Needed: the blade for a two-blade folding rotor that turns clockwise seen from above. One rotor must lift 68 N at about 3,150 rpm for hours of work, and over 140 N at about 4,600 rpm for seconds. It may reach 4,700 rpm.

The blade swings on an upright pivot 33 mm from the rotor's axis. A bronze bush, 8 mm outside and 8 mm long, sits in its root. Nylon washers 15 mm across lie above and below, 6 mm apart. It folds 90° either way, until it meets a block on the hub that reaches 19.5 mm from the rotor's axis along the blade and 8 mm to each side. The tip may sweep a radius of up to 400 mm.

Expect sun, pesticide, dust and the odd stalk. Blades are replaced in the field, so any two of a pair must balance. 1,600 a year, not counting spares.

Lift at low power asks for a long blade, and repeatable balance asks for a mould. Glass-filled nylon, PA6-GF30, is stiff, tough against stalks and cheap to replace. Blades are then paired by weight.

The tip runs at 355 mm radius. The chord is widest, 56 mm, at 102 mm radius and tapers to 15 mm at the tip. Pitch peaks at 12° and falls to about 8°, because the outer blade moves faster. Thickness falls from 4.4 to 1.4 mm, so most of the mass stays near the pivot. Both edges are 0.9 mm thick, which lets them fill and gives the mould a line to part on.

At 4,700 rpm the blade pulls an estimated 1.9 kN. Over the bush that is 1,900 / (8 × 6) = 40 MPa on the nylon, still to be tested. The root is a flat 6 mm pad, rounded to 10 mm about the pivot. Its eye is moulded small and reamed to 7.92 mm for a press fit.

The part in FreeCAD (millimetres):

```python
"""Propeller blade CW. Neighbouring rotors turn opposite ways."""

import math
import FreeCAD as App
import Part
from FreeCAD import Vector

PRESS = 0.04
PIVOT_X = 33
BLADE_BUSH_D = 8
ROOT_T, ROOT_R, ROOT_FLARE, ROOT_WIDEST, ROOT_POINT = 6, 10, 20, 12, 36
BLADE_EYE = BLADE_BUSH_D - 2 * PRESS
BLADE_EDGE = 0.9
BLADE_ROWS = [
    (42, 11, -11, 0, 4, 0), (56, 18, -20, 5, 4.2, 0.7), (76, 21, -29, 9, 4.4, 1.6), (102, 21, -35, 11, 4.4, 2.2), (135, 19, -32, 12, 4.2, 2.2),
    (200, 16, -26, 11.5, 3.5, 1.9), (266, 14, -21, 10.3, 2.9, 1.5), (325, 12, -17, 9, 2.3, 1.2), (346, 11, -15, 8.5, 2, 1.1), (355, 8, -7, 8.3, 1.4, 0.7),
]


def tan(degrees):
    return math.tan(math.radians(degrees))


def polar(radius, degrees):
    return radius * math.cos(math.radians(degrees)), radius * math.sin(math.radians(degrees))


def bezier(*poles):
    curve = Part.BezierCurve()
    curve.setPoles(list(poles))
    return curve.toShape()


def blade_line(row):
    """The four poles of a section's arched middle line, from the leading to the trailing edge."""
    station, lead, trail, pitch, _, arch = row
    lead, trail = (Vector(station - PIVOT_X, y, y * tan(pitch) - arch) for y in (lead, trail))
    nose = lead + (trail - lead) * 0.08 + Vector(0, 0, 0.8 * arch)
    tail = lead + (trail - lead) * 0.55 + Vector(0, 0, 1.9 * arch)
    return lead, nose, tail, trail


def blade_section(row):
    lead, nose, tail, trail = blade_line(row)
    land, swell = Vector(0, 0, BLADE_EDGE / 2), Vector(0, 0, row[4] - BLADE_EDGE)
    return Part.Wire([
        bezier(lead + land, nose + land + swell * 1.1, tail + land + swell * 0.85, trail + land),
        Part.makeLine(trail + land, trail - land),
        bezier(trail - land, tail - land - swell * 0.1, nose - land - swell * 0.55, lead - land),
        Part.makeLine(lead - land, lead + land),
    ])


def blade_root():
    x, y = polar(ROOT_R, 90 + ROOT_FLARE)
    wide = y + (ROOT_WIDEST - x) * tan(ROOT_FLARE)
    z = -ROOT_T / 2
    arc = Part.Arc(Vector(x, y, z), Vector(-ROOT_R, 0, z), Vector(x, -y, z)).toShape()
    sides = Part.makePolygon([
        Vector(x, -y, z), Vector(ROOT_WIDEST, -wide, z), Vector(ROOT_POINT, 0, z), Vector(ROOT_WIDEST, wide, z), Vector(x, y, z),
    ])
    root = Part.Face(Part.Wire([arc] + sides.Edges)).extrude(Vector(0, 0, ROOT_T))
    # the upright edges at the two widest corners and at the point
    corners = [e for e in root.Edges if abs(e.CenterOfMass.z) < 0.01 and e.CenterOfMass.x > 0]
    return root.makeFillet(3, corners)


def make_blade_ccw(eye=BLADE_EYE):
    """Origin at the pivot; the leading edge is at +y. Blades are weighed and paired within 0.1 g."""
    blade = Part.makeLoft([blade_section(row) for row in BLADE_ROWS], True, False, False, 8)
    blade = blade.fuse(blade_root())
    return blade.cut(Part.makeCylinder(eye / 2, 2 * ROOT_T, Vector(0, 0, -ROOT_T)))


result = make_blade_ccw().mirror(Vector(0, 0, 0), Vector(0, 1, 0))
Part.show(result)
```
